Please design the cover for the open ends of a robot's hollow inner arm. One design serves both ends, so we need 1,200 a year.

The arm's end face is 70 mm high and 112 mm wide at mid-height; its sides bow out by 2.5 mm. It has four M3 threads, 43 mm either side of the middle and 28.5 mm above and below it. A groove, 1.2 mm wide and 0.5 mm deep, runs along both sides of the arm, 20 mm above its underside, and should carry on round the end.

The rear end face is 58 mm from the shoulder axis. As the arm swings, this end passes a fixed cable gland whose nearest point is 95 mm from that axis, at the same height. The cap must clear it. It carries no load beyond a knock by hand. The air is dry and indoor.

A light, curved cover at 1,200 a year justifies a mould, so it is ABS, painted silver, with 2.5 mm walls.

The gland sets the shape. A square-cornered cap 23 mm long would reach √(81² + 56²) = 98 mm from the shoulder axis and hit it. I keep the 23 mm in the middle, crown the face on a 400 mm radius across the arm and round the upright corners to 8 mm. The corners then reach about 93 mm. A second crown, 190 mm in radius, runs from top to bottom.

The outline starts 0.2 mm inside the arm's, so small differences between the two don't show as an overhang. It tapers a further 0.6 mm over the length as draft. Each corner has a boss with a 3 mm seat, and the screw's head sits deep in a 6 mm hole. Inside, the top and bottom edges at the crown are rounded 1.25 mm. The arm's groove continues round the outside at the same height.

CAD program (build123d, mm):

```python
"""Inner arm cap."""

import math
from build123d import *

CLEAR = {2.5: 2.9, 3: 3.4, 4: 4.5, 5: 5.5, 6: 6.6, 8: 8.5, 10: 11}
COUNTERBORE = {3: 6, 4: 8, 5: 9.5, 6: 11}
DEPTH = 70
ARM_W = 112
BELLY = 2.5
EDGE_R = 2
GROOVE_Z, GROOVE_W, GROOVE_DEEP = 20, 1.2, 0.5
CAP_L, CAP_CROWN_PLAN, CAP_CROWN_SIDE, CAP_CORNER, CAP_STEP, CAP_TAPER = 23, 400, 190, 8, 0.2, 0.8
CAP_SCREW_IN, CAP_SCREW_Z, CAP_SEAT = 13, 28.5, 3
WALL = 2.5  # mouldings
INSIDE_R = WALL / 2  # where their walls meet inside
UP = (Align.CENTER, Align.CENTER, Align.MIN)


def cap_screws(width):
    return [(i * (width / 2 - CAP_SCREW_IN), j * CAP_SCREW_Z) for i in (-1, 1) for j in (-1, 1)]


def bellied(width, inset=0):
    """An arm's outline about its middle."""
    w, h = width / 2 - inset, DEPTH / 2 - inset
    with BuildSketch() as outline:
        with BuildLine():
            for s in (-1, 1):
                ThreePointArc((s * (w - BELLY), -h), (s * w, 0), (s * (w - BELLY), h))
                Line((BELLY - w, s * h), (w - BELLY, s * h))
        make_face()
    return outline.sketch


def cap_body(width, inset=0):
    """An end cap's outside, or what lies inset under it; z runs away from the arm."""
    with BuildPart() as body:
        for z, taper in ((0, CAP_STEP), (CAP_L + 1, CAP_TAPER)):
            with BuildSketch(Plane.XY.offset(z)):
                add(bellied(width, inset + taper))
        loft()
        with BuildSketch(Plane.YZ):  # the crown, curved both ways
            with Locations((0, CAP_L - CAP_CROWN_SIDE)):
                Circle(CAP_CROWN_SIDE - inset)
            Rectangle(2 * DEPTH, 4 * CAP_L, mode=Mode.INTERSECT)
        crown = revolve(axis=Axis((0, 0, CAP_L - CAP_CROWN_PLAN), (0, 1, 0)), revolution_arc=30, mode=Mode.PRIVATE)
        add(crown.rotate(Axis((0, 0, CAP_L - CAP_CROWN_PLAN), (0, 1, 0)), -15), mode=Mode.INTERSECT)
        ends = body.faces().sort_by(Axis.Z)[-1].edges().sort_by(Axis.X)
        fillet([ends[0], ends[-1]], CAP_CORNER - inset)
    return body.part


def cored(d, deep):
    """A moulded hole up from each current place, with its draft."""
    Cone(d / 2, d / 2 + 0.02 * deep, deep, align=UP, mode=Mode.SUBTRACT)


def cap_outside(width):
    with BuildPart() as cap:
        add(cap_body(width))
        fillet([e for e in cap.edges() if abs(e.center().Y) > DEPTH / 2 - 2 and e.center().Z > 1], EDGE_R)
        with BuildPart(mode=Mode.SUBTRACT):  # the arm's groove runs on round the cap
            with Locations((0, GROOVE_Z - DEPTH / 2, 0)):
                Box(2 * width, GROOVE_W, 2 * CAP_L, align=UP)
            add(cap_body(width, GROOVE_DEEP), mode=Mode.SUBTRACT)
        with Locations(cap_screws(width)):
            cored(CLEAR[3], CAP_SEAT)
            with Locations((0, 0, CAP_SEAT)):
                cored(COUNTERBORE[3], CAP_L)
    return cap.part


def cap_room(width):
    with BuildPart() as room:
        add(cap_body(width, WALL))
        fillet([e for e in room.edges() if abs(e.center().Y) > DEPTH / 2 - WALL - 2 and e.center().Z > 1], INSIDE_R)
        with BuildSketch():  # a boss in each corner
            with Locations([(x, y + math.copysign(4, y)) for x, y in cap_screws(width)]):
                SlotCenterToCenter(8, 9, rotation=90)
        extrude(amount=CAP_L, taper=-1, mode=Mode.SUBTRACT)
    return room.part


outside = cap_outside(ARM_W)
room = cap_room(ARM_W)

with BuildPart() as moulding:
    add(outside)
    add(room, mode=Mode.SUBTRACT)

result = moulding.part
```
